- Carries a front tyre of a child's kick scooter; 120,000 a year.
- Datum: the tyre's middle plane, with the axle as axis.
- Tyre: polyurethane, 120 mm across and 38 mm wide, which must not creep round or slip off.
- Bearings: two 608 (8 x 22 x 7 mm), with a 5 mm spacer between their inner rings. The inboard bearing's inboard face is 3 mm inboard of the datum.
- A fixed arm, 24 x 24 mm and centred on the axle, reaches into the wheel from inboard, up to 5 mm short of the datum.
- Up to 500 N radially on one wheel, plus kerb knocks.
- Wet and gritty outdoors.

The arm reaches into the wheel, so the bearing boss can't sit centrally. It runs from 3 mm inboard to 16 mm outboard of the tyre's middle, and the rim overhangs the arm.

I mould the hub in PP, in two halves pulled along the axle. Each bearing seat tapers from about 21.9 to 21.7 mm, which releases the core and grips the 22 mm ring. The shoulder between the seats is 4.8 mm wide against the 5 mm spacer, so the axle clamps the inner rings and not the hub.

Ten curved spokes, about 3 mm thick, leave less than 30 mm of rim between their ends. The rim is 102 mm across and roughly 3 mm thick. A flange stands 4 mm out of its middle, with twelve notches. The tyre is moulded round it, so the flange holds it sideways and the notches stop it turning.

The part in CadQuery (millimetres):

```python
"""Front hub."""

import math
from itertools import accumulate
import cadquery as cq

DRAFT = 0.55
SLOPE = math.tan(math.radians(DRAFT))
FRONT_W = 39
FRONT_RIM = 51
SPOKES = 10  # of each hub
BEARING_D = 22
BEARING_W = 7
SPACER_L = 5
HUB_W = 2 * BEARING_W + SPACER_L
HUB_IN = -3  # inner face of the front hub, from the tyre's middle


def turned(*points):
    """The outline of (radius, z) points, turned about z."""
    return cq.Workplane("XZ").polyline(points).close().revolve(360, (0, 0, 0), (0, 1, 0))


def make_hub(rim, width, boss_z):
    """z is the axle, 0 the tyre's middle; the bearing boss starts at boss_z."""
    edge, seat = width / 2 - 0.5, BEARING_D / 2 - 0.13
    low, high = boss_z + 1, boss_z + HUB_W - 1
    hub = turned((rim - 3.4, 0), (rim - 3.1, edge), (rim - 0.3, edge), (rim, 1.5), (rim + 4, 1.3),
                 (rim + 4, -1.3), (rim, -1.5), (rim - 0.3, -edge), (rim - 3.1, -edge))
    # notches that key the tyre
    hub = hub.cut(cq.Workplane("XY").polarArray(rim + 4, 15, 360, 12).circle(3).extrude(2, both=True))
    hub = hub.union(turned((0, boss_z), (14.2, boss_z), (14.4, 0), (14.2, boss_z + HUB_W), (0, boss_z + HUB_W)))

    sweep_back = math.radians(38)
    points = [(r * math.cos(f * sweep_back), r * math.sin(f * sweep_back)) for r, f in [(12.7, 0), (rim / 2 + 5, 0.75), (rim - 2.1, 1)]]
    sections = [
        cq.Workplane("XY", origin=(0, 0, z))
        .moveTo(*points[0])
        .threePointArc(points[1], points[2])
        .offset2D((3 - 0.03 * abs(z)) / 2)
        .val()
        for z in (low, 0, high)
    ]
    spoke = cq.Workplane(obj=cq.Solid.makeLoft(sections, True))
    for i in range(SPOKES):
        hub = hub.union(spoke.rotate((0, 0, 0), (0, 0, 1), i * 360 / SPOKES))

    z = list(accumulate((boss_z, BEARING_W + 0.1, SPACER_L - 0.2, BEARING_W + 0.1)))
    mouth = seat + (BEARING_W - 0.8) * SLOPE
    return hub.cut(
        turned((0, z[0]), (mouth + 0.5, z[0]), (mouth, z[0] + 0.8), (seat, z[1]), (9.8, z[1]), (9.6, boss_z + HUB_W / 2),
               (9.8, z[2]), (seat, z[2]), (mouth, z[3] - 0.8), (mouth + 0.5, z[3]), (0, z[3]))
    )


result = make_hub(FRONT_RIM, FRONT_W, HUB_IN)
```
